The smoked, see-through skirt of a small stage robot has a level groove across its front, with a notch below the groove in the middle. Both are simply cut through the 2.6 mm acrylic skin. Design the lining for the left half (+x), so that they look like recesses moulded into the skirt.

Datum: the floor under the axle's middle, front toward −y. The groove runs from z = 107 to 139, and its back should lie at y = −193. The skin's outer face is near y = −215 in the middle. It curves back to y = −193 at about x = 130 at the groove's floor and x = 110 at its ceiling. The notch is 54 mm wide, centred on x = 0, and its floor is at z = 66. The notch, and the groove right above it, may stay open at the back. A matching half meets yours at x = 0. No load but handling; two a year.

A lining with a curved front edge and walls in three directions would need a tool of its own if formed. For two a year it is printed, in smoked resin to match the skirt.

Beside the notch, the groove gets a floor, a back and a ceiling, all 4 mm thick. The front edges follow the skin's inner face, with 0.1 mm left for glue. Toward the side the skin meets the groove's back, and sooner at the top than at the bottom. The liner therefore ends on a slant, from x = 128 at its foot to x = 109 at its top, where it is still about 2 mm thick.

For the notch it adds one side wall and half of the floor, both running back to y = −180. The floor stops 0.2 mm short of the middle, so the two halves meet with a 0.4 mm gap and don't fight each other when glued.

Above the notch the groove's ceiling runs on to x = 0.2, 4 mm thick and back to y = −189 as beside the notch. If it ended at the notch's side, only the skin's 2.6 mm edge would show from x = 27 to the middle, which doesn't look moulded.

The part in build123d (millimetres):

```python
"""Left groove liner."""

from functools import cache
from build123d import *

BOND = 0.1  # glue line behind a skin
GAP = 0.4  # visible seam between two panels
FAR = 600  # length of cutting bodies
SKIRT = [(0, (0, -226), (70, -220), (140, -203), (206, -182), (242, -151), (250, -95), (242, 20), (219, 145), (170, 242), (92, 293), (0, 306)),
         (85, (0, -219), (68, -213), (137, -195), (198, -171), (232, -139), (242, -86), (235, 22), (209, 139), (161, 232), (87, 282), (0, 294)),
         (170, (0, -210), (61, -204), (121, -183), (174, -150), (203, -112), (216, -60), (214, 27), (195, 133), (152, 222), (82, 271), (0, 282)),
         (255, (0, -198), (54, -192), (108, -170), (155, -133), (183, -92), (198, -42), (200, 31), (185, 129), (143, 213), (77, 260), (0, 270))]
SKIRT_WALL = 2.6
GROOVE = (107, 139, -193)  # floor, ceiling, and the y of its back wall
LINER_T, NOTCH_W, NOTCH_Z, NOTCH_BACK = 4, 54, 66, -180
LINER_END = (128, 109)  # x at its foot and top: behind the skin it ends on a slant, where it is still 2 thick


def inward(point, along, up, wall):
    """The point moved level, so that it lies wall behind the skin."""
    normal = along.cross(up).normalized()
    return point - Vector(normal.X, normal.Y) * wall / (1 - normal.Z**2)


@cache
def skirt(wall=0):
    """The robot's skirt as a solid, or the room that lies wall behind its skin."""

    def half_rim(points):
        return Edge.make_spline(points, tangents=[(1, 0, 0), (-1, 0, 0)], parameters=[k / (len(points) - 1) for k in range(len(points))])

    rims = [half_rim([Vector(x, y, z) for x, y in half]).geom_adaptor() for z, *half in SKIRT]
    sections = []
    for k, rim in enumerate(rims):
        below, above = rims[max(k - 1, 0)], rims[min(k + 1, len(rims) - 1)]
        edge = half_rim([inward(Vector(rim.Value(t)), Vector(rim.DN(t, 1)), Vector(above.Value(t)) - Vector(below.Value(t)), wall) for t in (i / 20 for i in range(21))])
        sections.append(Wire([edge, edge.mirror(Plane.YZ)]))
    return Solid.make_loft(sections)


def block(x=(-FAR, FAR), y=(-FAR, FAR), z=(-FAR, 2 * FAR), on=Plane.XY):
    """A box between these limits."""
    (x0, x1), (y0, y1), (z0, z1) = map(sorted, (x, y, z))
    return on.location * Pos(x0, y0, z0) * Solid.make_box(x1 - x0, y1 - y0, z1 - z0)


@cache
def make_left_groove_liner():
    """Floor and back wall of the groove on one side of the notch, its ceiling on to the middle, and the notch's wall and half of its floor."""
    (z0, z1, y), half = GROOVE, NOTCH_W / 2
    with BuildPart() as liner:
        with BuildSketch(Plane.XZ.offset(-y - LINER_T)):
            Polygon((GAP / 2, z0 - LINER_T), (LINER_END[0], z0 - LINER_T), (LINER_END[1], z1 + LINER_T), (GAP / 2, z1 + LINER_T), align=None)
        extrude(amount=FAR)
        add(block(y=(-FAR, y), z=(z0, z1)), mode=Mode.SUBTRACT)
        add(block((GAP / 2, half + LINER_T), (-FAR, NOTCH_BACK), (NOTCH_Z - LINER_T, z0)))
        add(block((0, half), z=(NOTCH_Z, z1)), mode=Mode.SUBTRACT)  # the ceiling stays above the notch
        add(skirt(SKIRT_WALL + BOND), mode=Mode.INTERSECT)
    return liner.part


result = make_left_groove_liner()
```
